- One of four rods that let a suction bell give way when it lands on a sack.
- Datum: the bell's flat top, 3 mm aluminium sheet that may be drilled.
- Above it is a fixed plastic bush, bore 12.2 mm and 43 mm long. With the bell hanging, its lower end is 52 mm above the datum.
- The bell must rise 20 mm and then meet a firm stop.
- A collar, 40 mm wide, lies on top of the bush and carries the rod when the bell hangs.
- A coil spring with 17.8 mm inside diameter surrounds the rod between bell and bush.
- Side load: 50 N at the bell.
- Dusty air, no lubrication. 2,400 a year.

The rod slides, stops the bell and centres the spring, so two diameters do all three jobs. It is turned from stainless 304, which runs dry in plastic and doesn't rust.

The upper 63 mm is 12 mm thick, with 0.2 mm of play in the bush. The lower 32 mm is 16 mm thick. Its shoulder meets the bush after exactly 20 mm of rise, and the thick part guides the spring with 0.9 mm all round. The total of 95 mm brings the rod's end level with the bush's top when the bell hangs, so the collar can be screwed hard against the rod and still rest on the bush.

Each end has an M6 thread, 14 mm deep: one for the bell, one for the collar. At the bush's mouth, 50 N on 52 mm gives 15 MPa and bends the rod by 0.01 mm, so strength and stiffness are ample.

The model, in build123d:

```python
"""Guide rod, standing on the bell's top at z = 0. It has no keys, splines or teeth; the helpers for these are shared with other parts and cut nothing here."""

import math
from collections import namedtuple
from itertools import accumulate
from build123d import *

CUT = Mode.SUBTRACT
CENTRE = [(0, 0)]
LEAD_IN = 0.5  # chamfer on turned ends and on the mouths of seats
PITCH = {3: 0.5, 4: 0.7, 5: 0.8, 6: 1, 8: 1.25, 10: 1.5, 12: 1.75, 16: 2, 20: 2.5, 24: 3}  # ISO 261
KEY = {12: (4, 4, 2.5), 20: (6, 6, 3.5), 32: (10, 8, 5)}  # DIN 6885, by shaft: width, height, depth in the shaft
SPLINE_MODULE, SPLINE_PLAY = 0.5, 0.02  # centred on their tips; 20 degrees and full depth, as the hobs cut, not the 30 degrees of DIN 5480
SPLINE_NECK_DEPTH, SPLINE_NECK_L, SPLINE_NECK_R = 1.15, {12: 6, 25: 7}, 0.8  # the hob runs out in a rounded neck; behind it the hub sits on the plain shaft
Holes = namedtuple("Holes", "kind plane spots d depth pitch lead through")
Round = namedtuple("Round", "outside inside grooves", defaults=((), ()))  # steps (diameter, length) upward from z = 0; grooves (diameter, from, width)
Gear = namedtuple("Gear", "module teeth width")


def facing(way, x=0, y=0, z=0):
    """The plane through a point that looks along a named axis."""
    normal = Vector(*((way[1] == a) * int(way[0] + "1") for a in "XYZ"))
    return Plane((x, y, z), (0, 1, 0) if way[1] == "X" else (1, 0, 0), normal)


def polar(radius, angle):
    return radius * math.cos(math.radians(angle)), radius * math.sin(math.radians(angle))


def tapped(plane, spots, m, depth, pitch=0, lead=0, through=False):
    return Holes("tap", plane, spots, m, depth, pitch or PITCH[m], lead, through)


def tip_d(gear):
    return gear.module * (gear.teeth + 2)


def spline_teeth(shaft, length=0):
    return Gear(SPLINE_MODULE, round(shaft / SPLINE_MODULE) - 2, length)


def hobbed(s):
    """A spline's teeth and where they start, to the foot of the neck's ramp."""
    length = s.length + 1
    return spline_teeth(s.shaft, length), min(s.end, s.end + s.way * length)


def spline_neck(s):
    """Corners (radius, z, rounding) of the neck behind a spline: a ramp down from the teeth, the floor and a rounded shoulder."""
    floor, end = s.shaft / 2 - SPLINE_NECK_DEPTH, s.end + s.way * s.length
    return [(floor + up, end + s.way * along, 0 if up else SPLINE_NECK_R) for up, along in ((2, -2), (0, 1), (0, SPLINE_NECK_L[s.shaft]), (2, SPLINE_NECK_L[s.shaft]))]


BACKLASH = 0.1  # off each tooth of a gear; not used here
STEM_PLATE_T = 12
STEM_L = 185
UNION_TOP = -2 * STEM_PLATE_T - STEM_L  # this and the heights below are measured from the robot's tool flange, and serve only to find the rod's lengths
UNION_H = 68
FRAME_T, FRAME_TOP = 10, UNION_TOP - UNION_H
FRAME_UNDER = FRAME_TOP - FRAME_T
BELL_TOP = -357
BELL_TRAVEL = 20
BUSH_Z = FRAME_UNDER - 18
GUIDE_ROD = Round([(16, BUSH_Z - BELL_TRAVEL - BELL_TOP), (12, BELL_TRAVEL + 43)])
GUIDE_ROD_L = sum(length for _, length in GUIDE_ROD.outside)
GUIDE_ROD_HOLES = [tapped(facing("-Z"), CENTRE, 6, 14), tapped(facing("+Z", z=GUIDE_ROD_L), CENTRE, 6, 14)]


def outline(corners):
    """A face through corners (x, y), or (x, y, radius) where it is rounded."""
    area = sum(a[0] * b[1] - a[1] * b[0] for a, b in zip(corners, [*corners[1:], corners[0]]))
    corners = corners if area > 0 else corners[::-1]
    points, ends, arcs = [Vector(c[:2]) for c in corners], [], []
    for k, (point, (_, _, radius, *_)) in enumerate(zip(points, ((*c, 0) for c in corners))):
        back, on = (points[k - 1] - point).normalized(), (points[(k + 1) % len(points)] - point).normalized()
        half = math.radians(back.get_angle(on)) / 2
        ends.append([point + way * (radius / math.tan(half)) for way in (back, on)])
        if radius:
            arcs.append(Edge.make_three_point_arc(ends[-1][0], point + (back + on).normalized() * (radius / math.sin(half) - radius), ends[-1][1]))
    return Face(Wire(arcs + [Edge.make_line(ends[k - 1][1], ends[k][0]) for k in range(len(ends))]))


def oblong(x0, x1, y0, y1, radius=0):
    return [(x0, y0, radius), (x1, y0, radius), (x1, y1, radius), (x0, y1, radius)]


def turned(corners, plane=Plane.XY, mode=Mode.ADD):
    """Revolves corners (radius, height) about the plane's normal."""
    return revolve(Plane(plane.origin, plane.x_dir, -plane.y_dir) * outline(corners), Axis(plane.origin, plane.z_dir), mode=mode)


def sleeve(d, bore, start, end, plane=Plane.XY, mode=Mode.ADD):
    return turned(oblong(bore / 2, d / 2, start, end), plane, mode)


def drill_size(holes):
    size = holes.d - holes.pitch - (holes.kind == "ream") * (0.2 if holes.d <= 13 else 0.5)
    return round(size + 0.001, 1) if size <= 13 else size


def drill_depth(holes):
    """How far the full diameter of the drill goes: past a blind thread or a reamed length."""
    return holes.depth + (0 if holes.through else {"tap": 2 * holes.pitch, "ream": 1}.get(holes.kind, 0))


def machine(*tables):
    """Cuts the seats and holes of these tables."""
    cutters = []
    for h in (h for table in tables for h in (table.values() if isinstance(table, dict) else table)):
        r = h.d / 2
        wall, cone = [(r, h.lead), (r, -h.depth)], 0
        if h.kind == "seat":
            wall = [(r + LEAD_IN, 0), (r, -LEAD_IN), (r, -h.depth)]
        if h.kind == "tap" and not h.through:
            wall += [(drill_size(h) / 2, -h.depth), (drill_size(h) / 2, -drill_depth(h))]
        if h.kind == "notch":
            cone = 0.3 * h.d
        if h.kind == "ream" and not h.through:
            wall, cone = [(r, h.lead), (r, -drill_depth(h)), (drill_size(h) / 2, -drill_depth(h))], 0.3 * drill_size(h)
        cutter = Solid.revolve(Plane.XZ * outline([(0, wall[0][1]), *wall, (0, wall[-1][1] - cone)]), 360, Axis.Z)
        cutters += [h.plane.location * Pos(x, y) * cutter for x, y in h.spots]
    add(cutters, mode=CUT)


def stations(steps):
    """Steps (diameter, length) as (diameter, from, to)."""
    ends = [0, *accumulate(length for _, length in steps)]
    return [(d, z0, z1) for (d, _), z0, z1 in zip(steps, ends, ends[1:])]


def height(piece):
    return stations(piece.outside)[-1][2]


def contour(steps, side):
    """Corners (radius, z) along turned steps, outside (1) or inside (-1), with a lead-in on each edge that stands out."""
    rows, corners = stations(steps), []
    for k, (d, z0, z1) in enumerate(rows):
        r = d / 2
        before, after = (not 0 <= n < len(rows) or side * (d - rows[n][0]) > 4 * LEAD_IN for n in (k - 1, k + 1))
        corners += [(r - side * LEAD_IN, z0), (r, z0 + LEAD_IN)] if before else [(r, z0)]
        corners += [(r, z1 - LEAD_IN), (r - side * LEAD_IN, z1)] if after else [(r, z1)]
    return corners


def groove_base(piece, groove):
    """The diameter that a groove is cut into: the outside's or the bore's, whichever is nearer."""
    d, z, width = groove
    return min((size for steps in piece[:2] for size, z0, z1 in stations(steps) if z0 <= z + width / 2 <= z1), key=lambda size: abs(size - d))


def stepped(piece):
    turned(contour(piece.outside, 1) + (contour(piece.inside, -1)[::-1] if piece.inside else [(0, height(piece)), (0, 0)]))
    for d, z, width in piece.grooves:
        base = groove_base(piece, (d, z, width))
        sleeve(max(d, base + 1 if base > d else d), min(d, base - 1 if base < d else d), z, z + width, mode=CUT)


def key_plane(key):
    """The floor of a keyseat, which lies toward +x on a shaft along z."""
    return Plane((key.shaft / 2 - KEY[key.shaft][2], 0, key.start + key.length / 2), (0, 0, 1), (1, 0, 0))


def keyed(*keys, mode=CUT):
    for key in keys:
        width, high, _ = KEY[key.shaft]
        with BuildSketch(key_plane(key)) as slot:
            SlotOverall(key.length, width)
        extrude(slot.sketch, high, mode=mode)


def flank(module, teeth, backlash=BACKLASH):
    """(radius, half angle) up an involute flank of 20 degrees."""
    r, pressure = module * teeth / 2, math.radians(20)
    base, root = r * math.cos(pressure), r - 1.25 * module
    low = max(base, root)
    radii = [root] * (root < base) + [low + (r + module - low) * k / 4 for k in range(5)]
    rolls = [math.acos(min(1, base / radius)) for radius in radii]
    return [(radius, math.degrees((math.pi * module / 2 - backlash) / (2 * r) + math.tan(pressure) - pressure - math.tan(a) + a)) for radius, a in zip(radii, rolls)]


def toothed(gear, start=0, backlash=BACKLASH):
    """Cuts the gaps of a spur gear; a tooth lies on +x."""
    side, step = flank(gear.module, gear.teeth, backlash), 360 / gear.teeth
    left, right = [polar(r, a) for r, a in side], [polar(r, step - a) for r, a in side]
    beyond = polar(tip_d(gear) / 2 + gear.module, step / 2)
    gap = Face(Wire([Edge.make_spline([Vector(p) for p in left[-5:]]), Edge.make_spline([Vector(p) for p in right[-5:]]), Edge.make_line(left[-1], beyond), Edge.make_line(beyond, right[-1]),
                     *Wire.make_polygon(left[-5::-1] + right[:-4], close=False).edges()]))
    extrude([Pos(0, 0, start) * Rot(0, 0, k * step) * gap for k in range(gear.teeth)], gear.width, dir=(0, 0, 1), mode=CUT)


def splined(*splines):
    for s in splines:
        turned(spline_neck(s), mode=CUT)
        toothed(*hobbed(s), SPLINE_PLAY)


blank = GUIDE_ROD
holes = GUIDE_ROD_HOLES
keys = ()
splines = ()

with BuildPart() as piece:
    stepped(blank)
    keyed(*keys)
    splined(*splines)
    if holes:
        machine(holes)

result = piece.part
```
